- Two of these hang a frame of four bar lights under a camera box, one on each side; 400 a year.
- Datum: the lens's axis (x outward) and the underside of the scan head (z up).
- The box has an upright pad at x 62, 36 mm wide, from z -121 to -37, with M4 threads at z -81, 10 mm either side of the middle.
- The light frame rests on the hanger at z -197 in the normal setting, held by one M4 screw at x 144. With the front and rear lights taken off, each side should also adjust inward by 60 mm.
- Height setting by hand: 40 mm down and 90 mm up from normal, often changed.
- The laser beam passes inside; nothing may come nearer the axis than x 62. The beam widens downward: at the normal height or above, the hangers clear its full field of 175 mm along x; 40 mm down, they leave 155 mm.
- Each side carries about 8 N; someone may knock it with 50 N.

Often-changed settings mean screws sliding on the surface, which would soon scrape paint off. I use bare 304 stainless, 3 mm thick, laser-cut and bent once into an L, then tumbled.

The upright leg is 36 mm wide, as the pad is, and 166 mm high. Two slots, 4.5 mm wide with 130 mm between end centres, give the whole range of 40 down and 90 up. Two screws side by side keep the hanger from swinging.

The foot reaches out to x 156. Its slot runs from x 76 to 148, which covers the 60 mm inward. The bend turns away from the beam, and no metal comes inside x 62. With the hangers right down, the field must be kept to 155 mm along x, or the laser strikes bare steel.

Across the two slots, 27 mm of width remains. The lights' 8 N at 82 mm gives 16 MPa there. A 50 N knock downward gives about 100 MPa, half of the 210 MPa that 304 bears before it stays bent.

A knock outward is worse. At 40 mm down, the middle of the side light hangs about 177 mm below the screws. There 50 N gives 50 x 177 / 40.5 = 219 MPa. The weight pulls the other way, but helps little: a side that hangs alone, with the front and rear lights off, weighs about 6 N, and pushed inward by 60 mm it has a lever of only 22 mm, which takes off 3 MPa. That leaves 216 MPa, over the 210, so the hanger as drawn misses the 50 N there and may stay bent. With all four lights on, the two hangers share the knock, and each sees about half.

The sheet must therefore become 4 mm thick, with the foot's underside at z -201, so that the lights still rest at z -197. The same knock then gives 50 x 177 / 72 = 123 MPa.

The part in CadQuery (millimetres):

```python
"""Light hanger."""

import cadquery as cq

BOX_W = 116
HANGER_W, HANGER_T, HANGER_Z, HANGER_SLOT, HANGER_RANGE = 36, 3, (-200, -34), 4.5, (-40, 90)
HANGER_SCREWS = [(-10, -81), (10, -81)]
HANGER_PAD = 4  # under each hanger, to hold its bend out of the beam
HANGER_X = BOX_W / 2 + HANGER_PAD
ANGLE_X = 144


def shifted(points, by):
    return [(x + by[0], y + by[1]) for x, y in points]


low, high = HANGER_Z
hanger = (
    cq.Workplane("XZ")
    .polyline([
        (HANGER_X, high),
        (HANGER_X, low),
        (ANGLE_X + 12, low),
        (ANGLE_X + 12, low + HANGER_T),
        (HANGER_X + HANGER_T, low + HANGER_T),
        (HANGER_X + HANGER_T, high),
    ])
    .close()
    .extrude(HANGER_W / 2, both=True)
    .edges(cq.selectors.NearestToPointSelector((HANGER_X, 0, low)))
    .fillet(2 * HANGER_T)
    .edges(cq.selectors.NearestToPointSelector((HANGER_X + HANGER_T, 0, low + HANGER_T)))
    .fillet(HANGER_T)
)

screw_slots = (
    cq.Workplane("YZ", origin=(HANGER_X, 0, 0))
    .pushPoints(shifted(HANGER_SCREWS, (0, -sum(HANGER_RANGE) / 2)))
    .slot2D(HANGER_RANGE[1] - HANGER_RANGE[0] + HANGER_SLOT, HANGER_SLOT, 90)
    .extrude(HANGER_T)
)
foot_slot = (
    cq.Workplane("XY", origin=(ANGLE_X - 32, 0, low))
    .slot2D(72 + HANGER_SLOT, HANGER_SLOT)
    .extrude(HANGER_T)
)

result = hanger.cut(screw_slots).cut(foot_slot)
```
